- The fixed foot of a robot arm: the first joint's bearing stands in it and the arm turns above it.
- Datum: the top face of the mounting plate below; heights run up.
- Plate: a recess 134 across and 3.5 deep, eight M8 clearance holes on a 150 circle from 22.5°, and two 8 mm dowels at radius 75, at 0° and 135°, standing out 9 mm.
- Bearing: the inner ring, 112 across, ends at height 60 with eight M10 threads on a 92 circle. The outer ring, 158 across, turns and ends at height 65.
- The turning housing, 172 across, begins at height 83.
- A fixed tube, 30 across, stands on the axis and leads cables and an air hose down.
- Load: 960 N m of tilt and 1,147 N m of twist.
- Dust and splashes must stay out of the bearing.
- 100 a year.

Every main surface is round about one axis, and bearing seat and tube bore must run true to each other. So it is turned from 6061 bar, with both cut in one chucking.

A web 20 mm thick, at heights 40 to 60, carries the bearing's inner ring. Eight M10 go up through it from below. In tilt the worst screw sees 4 × 960 / (8 × 0.092) = 5.2 kN. Below the web the base is hollow, 128 mm wide, which gives room for those screws and for the cables. The wall round it is 22 mm thick and takes the M8 threads, 20 mm deep, and the dowels.

Above, a thinner rim rises round the bearing's outer ring with 0.3 mm of play and ends 1 mm below the turning housing. A groove in this rim holds a rubber ring that seals on the outer ring. The outside is 172 mm, in line with the housing. A spigot 133.88 mm across leads the base into the plate with 0.12 mm of play; the two dowels, with only 0.02 mm in their holes, then set its place. They stand 139 mm apart. Between base and plate that distance may differ by only 0.02 mm, and holes made separately to plain tolerances can miss it by some tenths, which would not let both in. The base's dowel holes are therefore drilled and reamed together with the plate's, to 7.98 mm, while the two are screwed together; the plate's designer is asked to leave its two holes to that step. Then the base's alone are opened to 8.02 mm, so that the dowels sit tight in the plate and slip into the base. This takes a machine reamer: the holes are blind, and a hand reamer's long taper would leave them tight. Each base stays with its plate: the two are marked as a pair, and replaced as one.

CAD program (FreeCAD, mm):

```python
"""Base. J1's output flange as well: eight M10 clamp the bearing's inner ring to its web.
The origin is on the axis at the turning housing's lower end, 83 above the plate's top face; z runs up, and x points to the plate's 90°."""

import math
import FreeCAD as App
import Part
from FreeCAD import Vector

Z = Vector(0, 0, 1)

PITCH = {3: 0.5, 4: 0.7, 5: 0.8, 6: 1, 8: 1.25, 10: 1.5, 12: 1.75, 16: 2}
CLEARANCE = {3: 3.4, 4: 4.5, 5: 5.5, 6: 6.6, 8: 9, 10: 11, 12: 13.5, 16: 17.5}
REAMER_ROOM = 1.5  # a blind hole is drilled so much deeper than it is reamed
LEAD_IN = 0.6
MILLED_SLIP = 0.12
SEAT_PLAY = 0.02
COLUMN_TOP = 1250
BASE_PLATE_T = 22
BASE_CIRCLE = 150
BASE_BORE = 128
BASE_PILOT = 3
BASE_SHROUD_GAP, BASE_SEAL_Z = 0.3, -9  # the base's rim stands round J1's bearing, and seals on it
BASE_DOWEL, BASE_DOWEL_L, BASE_DOWEL_ANGLES = 8, 40, (0, 135)  # they clock the base on the plate, one way only
J1_Z = 1355
SEAM = 1

BEARING_Z = 6
SEAL_CORD = 2
SEAL_GROOVE = 2.65

socket_outer, socket_d = 172, 158
tube_end = 30
bearing_w = 24
race = 112
web = 20  # of the output flange
output = (10, 40, 8, 92)  # its ring of screws: thread, length, count, circle
rows = 2  # of rollers in the output bearing, each bearing_w wide
nose = 5  # how far its inner ring stands out, as a pilot

bearing_z = BEARING_Z + bearing_w - rows * bearing_w
face_z = bearing_z - nose
web_z = face_z - web


def drill(spots, d, depth):
    """Holes that enter the metal from below."""
    return [Part.makeCylinder(d / 2, depth, spot, Z) for spot in spots]


def polar(r, angle, z=0):
    a = math.radians(angle)
    return Vector(r * math.cos(a), r * math.sin(a), z)


def bolt_circle(d, count, z, start=0):
    return [polar(d / 2, start + 360 * k / count, z) for k in range(count)]


def section(*points):
    """Half of a round piece, from its square corners: (r, z), (r, z, chamfer) or (r, z, 0, radius)."""
    corners, edges = [], []
    for k, (r, z, *edge) in enumerate(points):
        here, others = Vector(r, 0, z), (points[k - 1], points[(k + 1) % len(points)])
        before, after = [(Vector(o[0], 0, o[1]) - here).normalize() for o in others]
        size = max(edge, default=0)
        middle = here + (before + after) * (size * (1 - math.sqrt(0.5)))
        corners.append((here + before * size, middle, here + after * size, size, len(edge) == 2))
    for k, (start, middle, end, size, rounded) in enumerate(corners):
        if rounded:
            edges.append(Part.Arc(start, middle, end).toShape())
        elif size:
            edges.append(Part.LineSegment(start, end).toShape())
        edges.append(Part.LineSegment(end, corners[(k + 1) % len(corners)][0]).toShape())
    return Part.Face(Part.Wire(edges))


def ring(outer, bore, z0, z1):
    blank = Part.makeCylinder(outer / 2, z1 - z0, Vector(0, 0, z0))
    return blank.cut(Part.makeCylinder(bore / 2, z1 - z0, Vector(0, 0, z0)))


def both(size, middle=0):
    return middle - size / 2, middle + size / 2


def web_holes():
    m, _, count, circle = output
    return drill(bolt_circle(circle, count, web_z), CLEARANCE[m], web)


BASE_Z = COLUMN_TOP + BASE_PLATE_T - J1_Z  # the base's underside, from the seam of J1


def base_holes():
    """The dowel holes are drilled and reamed to 7.98 together with the plate's, while the two are screwed together; then the base's alone are opened to the size given here."""
    screws = bolt_circle(BASE_CIRCLE, 8, BASE_Z, 22.5)
    threads = drill(screws, 8, 20) + drill(screws, 6.8, 20 + 3 * PITCH[8])
    spots = [polar(BASE_CIRCLE / 2, angle - 90, BASE_Z) for angle in BASE_DOWEL_ANGLES]
    d, depth = BASE_DOWEL + SEAT_PLAY, (BASE_DOWEL_L - BASE_PLATE_T) / 2 + 2
    dowels = drill(spots, d, depth) + drill(spots, d - 0.2, depth + REAMER_ROOM)
    return threads + dowels + web_holes()


pilot = (BASE_BORE + 6 - MILLED_SLIP) / 2
outer, shroud, seat, bore, floor = socket_outer / 2, socket_d / 2 + BASE_SHROUD_GAP, (race + SEAT_PLAY) / 2, tube_end / 2, bearing_z - 1
base = section((BASE_BORE / 2, BASE_Z - BASE_PILOT), (pilot, BASE_Z - BASE_PILOT, LEAD_IN), (pilot, BASE_Z), (outer, BASE_Z, LEAD_IN), (outer, -SEAM, LEAD_IN),
               (shroud, -SEAM, LEAD_IN), (shroud, floor), (seat, floor, LEAD_IN), (seat, face_z), (bore, face_z, 0.3), (bore, web_z, 1),
               (BASE_BORE / 2, web_z, 0, 5)).revolve(Vector(0, 0, 0), Z, 360)
base = base.cut(ring(socket_d + 1.7 * SEAL_CORD, socket_d, *both(SEAL_GROOVE, BASE_SEAL_Z)))
base = base.cut(base_holes())

result = base
Part.show(result)
```
